We need a removable cover over the water valve and battery plugs of a firefighting robot. The deck opening is 275 mm long and 320 mm wide. From its front edge the deck runs level for 110 mm, climbs 50 mm over the next 100, and is level again for the last 65. A foam seal 25 mm wide surrounds the opening; squeezed from 6 to 4 mm it pushes back with about 0.05 MPa. Posts for M5 screws set that 4 mm gap. They stand 12.5 mm outside the opening: at the four corners, at the middle of both ends, and on each side 95 and 225 mm from the front edge. Water and heat reach it, and fitters lift it by hand. 60 a year.

The cover has to follow the ramp, because a flat lid would need a tall frame on the deck. I cut it from aluminium 5052 sheet and bend it twice, by 26.6 degrees each way. The alloy bends without cracking and resists water. The creases are set slightly forward of the deck's, so the gap for the foam stays even round the bends.

The longest span between screws is 172.5 mm, at the ends. The foam pushes up there with 1.25 N per mm. A 25 mm strip of 3 mm sheet clamped at both ends bows by about 0.7 mm, which leaves the foam squeezed. A 2 mm strip is less than a third as stiff and would leave little squeeze in the middle, so I take 3 mm.

The outline covers the foam exactly, 325 × 370 mm in plan, with corners of 12 mm radius. Ten 5.5 mm holes all lie on level parts, so the screw heads seat flat. Edges are deburred for the hands, and the cover is powder coated.

The part in build123d (millimetres):

```python
"""Middle hatch. x runs rearward from the foot of the deck's ramp, 110 behind the front edge of the opening; y = 0 is the middle of the opening; z is the height above the ground, with the underside of the deck's lower level at 688."""

import math
from build123d import *

FOAM_SEATED = 4
CLEAR = {3: 3.4, 4: 4.5, 5: 5.5, 6: 6.6, 8: 9, 10: 11, 12: 13.5, 16: 18}
DECK_T = 2
DECK_Z = 688
RAISED_Z = 738
RAMP_X = (0, 100)
HATCHES, HATCH_RIM, HATCH_T = {"Nose": (-740, -385, 170, [-562]), "Middle": (-110, 165, 160, [-15, 115]), "Rear": (420, 765, 120, [592])}, 25, 3  # from x, to x, half width, screws between the corners
UP = (Align.CENTER, Align.CENTER, Align.MIN)


def rounded(length, width, radius):
    return outline(*[(a * length / 2, b * width / 2, radius) for a, b in ((-1, -1), (1, -1), (1, 1), (-1, 1))])


def outline(*points, plane=Plane.XY):
    """A closed sketch through (x, y); a third number rounds that corner, or chamfers it if negative."""
    ring = []
    for before, here, after in zip(points[-1:] + points[:-1], points, points[1:] + points[:1]):
        corner, size = Vector(*here[:2]), here[2] if len(here) > 2 else 0
        a, b = (Vector(*before[:2]) - corner).normalized(), (Vector(*after[:2]) - corner).normalized()
        half = math.radians(a.get_angle(b)) / 2
        back = size / math.tan(half) if size > 0 else -size
        crown = corner + (a + b).normalized() * (size / math.sin(half) - size) if size > 0 else None
        ring.append((corner + a * back, crown, corner + b * back))
    with BuildSketch(plane) as sketch:
        with BuildLine():
            for (start, crown, end), following in zip(ring, ring[1:] + ring[:1]):
                if crown is not None:
                    ThreePointArc(start, crown, end)
                elif start != end:
                    Line(start, end)
                if (following[0] - end).length > 1e-6:
                    Line(end, following[0])
        make_face()
    return sketch.sketch


def drill(points, d, depth=None, plane=Plane.XY):
    """Holes at points of a plane: right through, or blind against its normal."""
    with Locations(*[plane.location * Pos(x, y, 0 if depth is None else -depth) for x, y in points]):
        Cylinder(d / 2, 4000 if depth is None else depth, align=Align.CENTER if depth is None else UP, mode=Mode.SUBTRACT)


def fold(t, *panels):
    """Sheet t thick, laid on panels whose corners run anticlockwise seen from the sheet. An edge that two panels share is a bend of radius t."""
    panels = [[Vector(p) for p in panel] for panel in panels]
    normals = [sum((a.cross(b) for a, b in zip(p, p[1:] + p[:1])), Vector()).normalized() for p in panels]
    faces = [Face(Wire.make_polygon(p)) for p in panels]
    bends = []
    for i, j in ((i, j) for j in range(len(panels)) for i in range(j)):
        shared = [(a, b) for a, b in zip(panels[i], panels[i][1:] + panels[i][:1]) if a in panels[j] and b in panels[j]]
        for a, b in shared:
            along, angle = (b - a).normalized(), normals[i].get_angle(normals[j])
            inward = {i: normals[i].cross(along), j: along.cross(normals[j])}
            convex = inward[j].dot(normals[i]) < 0
            radius = t if convex else 2 * t
            back, spans = radius * math.tan(math.radians(angle / 2)), []
            for k, way in inward.items():
                faces[k] = faces[k].cut(Face(Wire.make_polygon([a - along * 20 - way, b + along * 20 - way, b + along * 20 + way * back, a - along * 20 + way * back]))).face()
                spans.append(sorted((Vector(v) - a).dot(along) for v in faces[k].vertices() if abs((Vector(v) - a).dot(way) - back) < 1e-4))
            start, end = (a + inward[i] * back + along * s for s in (max(s[0] for s in spans), min(s[-1] for s in spans)))
            strip = Face(Wire.make_polygon([start, end, end + normals[i] * t, start + normals[i] * t]))
            bends.append((strip, Axis(start + normals[i] * (-radius if convex else radius), normals[i].cross(normals[j])), angle))
    for face, normal in zip(faces, normals):
        extrude(face, t, dir=normal)
    for strip, axis, angle in bends:
        revolve(strip, axis, angle)


def strip(line, half_width):
    """Panels for fold: a line of (x, z), or (x, z, half width), drawn out along y. The sheet lies to the left of the line, seen from -y."""
    rows = [(p[0], p[2] if len(p) > 2 else half_width, p[1]) for p in line]
    return [[(xa, -ya, za), (xb, -yb, zb), (xb, yb, zb), (xa, ya, za)] for (xa, ya, za), (xb, yb, zb) in zip(rows, rows[1:])]


def hatch_screws(name):
    start, end, half, between = HATCHES[name]
    ends, side = (start - HATCH_RIM / 2, end + HATCH_RIM / 2), half + HATCH_RIM / 2
    return [(x, way * side) for x in (*ends, *between) for way in (-1, 1)] + [(x, 0) for x in ends]


def deck_z(x):
    return DECK_Z if x < RAMP_X[0] else RAISED_Z


def hatch_outline(name, out):
    start, end, half, _ = HATCHES[name]
    return Pos((start + end) / 2, 0, DECK_Z - 1) * rounded(end - start + 2 * out, 2 * (half + out), 12)


def hatch_window(name, out, mode):
    """Cuts the opening of a hatch, or trims to a line out mm round it."""
    extrude(hatch_outline(name, out), 2 * (RAISED_Z - DECK_Z), mode=mode)


def hatch_sheet(name, up, t, first=0, last=None):
    """A sheet that follows the deck, up mm above its skin, from the first to the last of its ends and creases."""
    start, end, half, _ = HATCHES[name]
    lift, ends = DECK_T + up, (start - HATCH_RIM, end + HATCH_RIM)
    back = lift * math.tan(math.atan2(RAISED_Z - DECK_Z, RAMP_X[1] - RAMP_X[0]) / 2)
    line = [(x, deck_z(x) + lift) for x in ends] + [(x - back, z + lift) for x, z in zip(RAMP_X, (DECK_Z, RAISED_Z)) if start < x < end]
    fold(t, *strip(sorted(line)[first:last], half + HATCH_RIM))
    hatch_window(name, HATCH_RIM, Mode.INTERSECT)


name = "Middle"

with BuildPart() as hatch:
    hatch_sheet(name, FOAM_SEATED, HATCH_T)
    drill(hatch_screws(name), CLEAR[5])

result = hatch.part
```
